The rear of the robot's hood carries a 9 inch display for staff. The part wanted holds the display and finishes the edge of the hood's opening.

The hood is a 3 mm formed plastic wall, curved to a 2,200 mm radius in plan and leaning inward by about 10° at the display. Its opening is cut level through the wall: 204 × 118 mm with 10 mm corners as seen level from outside, and so 120 mm high along the wall. Take the opening's centre on the hood's outer face as datum. The display's mounting plate, 228 × 142 mm, has its front face 17 mm behind the datum. From it the glass block, 195 × 109 mm, rises 11 mm outward. The plate is 3 mm thick and has four 3.4 mm holes, 120 mm apart across and 132 mm up.

The display weighs 380 g and must be replaceable from inside. A hand may push on it with 250 N. No fixings may show outside. Yearly need: 200.

One side of this frame follows a curved, leaning hood and the other is flat for the display. Sintered PA12 makes both without a tool, and dark paint frames the screen.

A rim fills the hood's opening with 0.3 mm of gap all round, flush with the outer face. Behind it a flange reaches 13 mm past the opening at the sides and 11 to 13 mm above and below, and is bonded to the hood's inside. A push on the glass pulls at that bond: 250 N over about 8,300 mm² is 0.03 MPa.

The inner opening is 196 × 110 mm, which leaves 0.5 mm round the glass block. The glass ends up 6 mm below the hood's face at the middle.

Four 2.3 mm pilot holes, 8 mm deep, on the 120 × 132 mm pattern take tapping screws from behind. The display can be changed while the bezel stays bonded.

The part in CadQuery (millimetres):

```python
"""Display bezel.

Its origin lies 17 mm behind the brief's datum, on the front face of the display's plate; x runs across, y up the wall and z outward.
The hood's form is drawn in the robot's frame: x to the rear, z up from the floor."""

import math
import cadquery as cq

FORE = cq.Vector(-1, 0, 0)
AFT = cq.Vector(1, 0, 0)
LEFT = cq.Vector(0, -1, 0)
UP = cq.Vector(0, 0, 1)
WALL = 3
GLUE = 0.1
END_CROWN = 2200  # radius of the front and rear walls in plan
SIDE_CROWN = 2500  # radius of the side walls in plan
HOOD_ROWS = [(649, 249, 269, 223, 86, 64), (820, 224, 242, 203, 76, 66), (1000, 195, 204, 180, 64, 64)]
SCREEN_Z, SCREEN = 820, (204, 118, 10)
PILOT, PILOT_DEPTH = 2.3, 8


def rounded(w, h, r, grow=0):
    return cq.Sketch().rect(w + 2 * grow, h + 2 * grow).vertices().fillet(r + grow)


def plan(z, front, rear, half, r_front, r_rear, inset=0):
    """The body in plan: four crowned walls and four round corners."""

    def corner(reach, r):
        a, b = cq.Vector(reach - END_CROWN, 0, 0), cq.Vector(0, half - SIDE_CROWN, 0)
        ra, rb, d = END_CROWN - r, SIDE_CROWN - r, (b - a).Length
        along, u = (ra * ra - rb * rb + d * d) / (2 * d), (b - a).normalized()
        c = a + u * along + cq.Vector(-u.y, u.x, 0) * math.sqrt(ra * ra - along * along)
        points = [c + way.normalized() * (r - inset) for way in (c - a, cq.Vector(1, 1, 0), c - b)]
        return [(p.x, p.y) for p in points]

    right = [*corner(rear, r_rear), (0, half - inset), *[(-x, y) for x, y in corner(front, r_front)[::-1]]]
    ring = [*right, (inset - front, 0), *[(x, -y) for x, y in right[::-1]], (rear - inset, 0), right[0]]
    points = [cq.Vector(x, y, z) for x, y in ring]
    return cq.Wire.assembleEdges(
        [cq.Edge.makeThreePointArc(*points[k:k + 3]) for k in range(0, len(points) - 1, 2)]
    )


def on_skin(form, start, way):
    """Where a line from inside meets a cover; z points out of the wall and y up it."""
    start = cq.Vector(*start)
    inside = cq.Edge.makeLine(start, start + way * 500).intersect(form)
    point = max((v.Center() for v in inside.Vertices()), key=lambda p: p.dot(way))
    spot = cq.Vertex.makeVertex(*point.toTuple())
    normal = min(form.Faces(), key=lambda f: f.distance(spot)).normalAt(point)
    return cq.Plane(point, UP.cross(normal), normal)


def lofted(rows, inset=0):
    """A smooth body through rows; inset gives the room inside a wall of that thickness."""
    skin = lofted(rows) if inset else None
    sections = []
    for k, (z, front, rear, half, *radii) in enumerate(rows):
        more = [0, 0, 0]
        if inset:
            start = (1, 1, z + (-0.1 if k else 0.1))
            more = [inset / on_skin(skin, start, way).yDir.z - inset for way in (FORE, AFT, LEFT)]
        sections.append(plan(z, front - more[0], rear - more[1], half - more[2], *radii, inset))
    return cq.Solid.makeLoft(sections)


hood = lofted(HOOD_ROWS)
room = lofted(HOOD_ROWS, WALL + GLUE)
DISPLAY = on_skin(hood, (0, 0, SCREEN_Z), AFT).location * cq.Location((0, 0, -17))

block = cq.Workplane("XY").placeSketch(rounded(*SCREEN, grow=13)).extrude(20)

# The raised frame fills the hood's screen opening, which is cut along the robot's x
frame = (
    cq.Workplane("YZ", origin=(200, 0, SCREEN_Z))
    .placeSketch(rounded(*SCREEN, grow=-0.3))
    .extrude(100)
    .intersect(cq.Workplane(obj=hood))
    .val()
    .moved(DISPLAY.inverse)
)

window = cq.Workplane("XY", origin=(0, 0, -1)).placeSketch(rounded(*SCREEN, grow=-4)).extrude(21)
pilots = (
    cq.Workplane("XY")
    .rect(120, 132, forConstruction=True)
    .vertices()
    .circle(PILOT / 2)
    .extrude(PILOT_DEPTH)
)

bezel = (
    block.intersect(cq.Workplane(obj=room.moved(DISPLAY.inverse)))
    .union(block.intersect(cq.Workplane(obj=frame)))
    .cut(window)
    .cut(pilots)
)

result = bezel
```
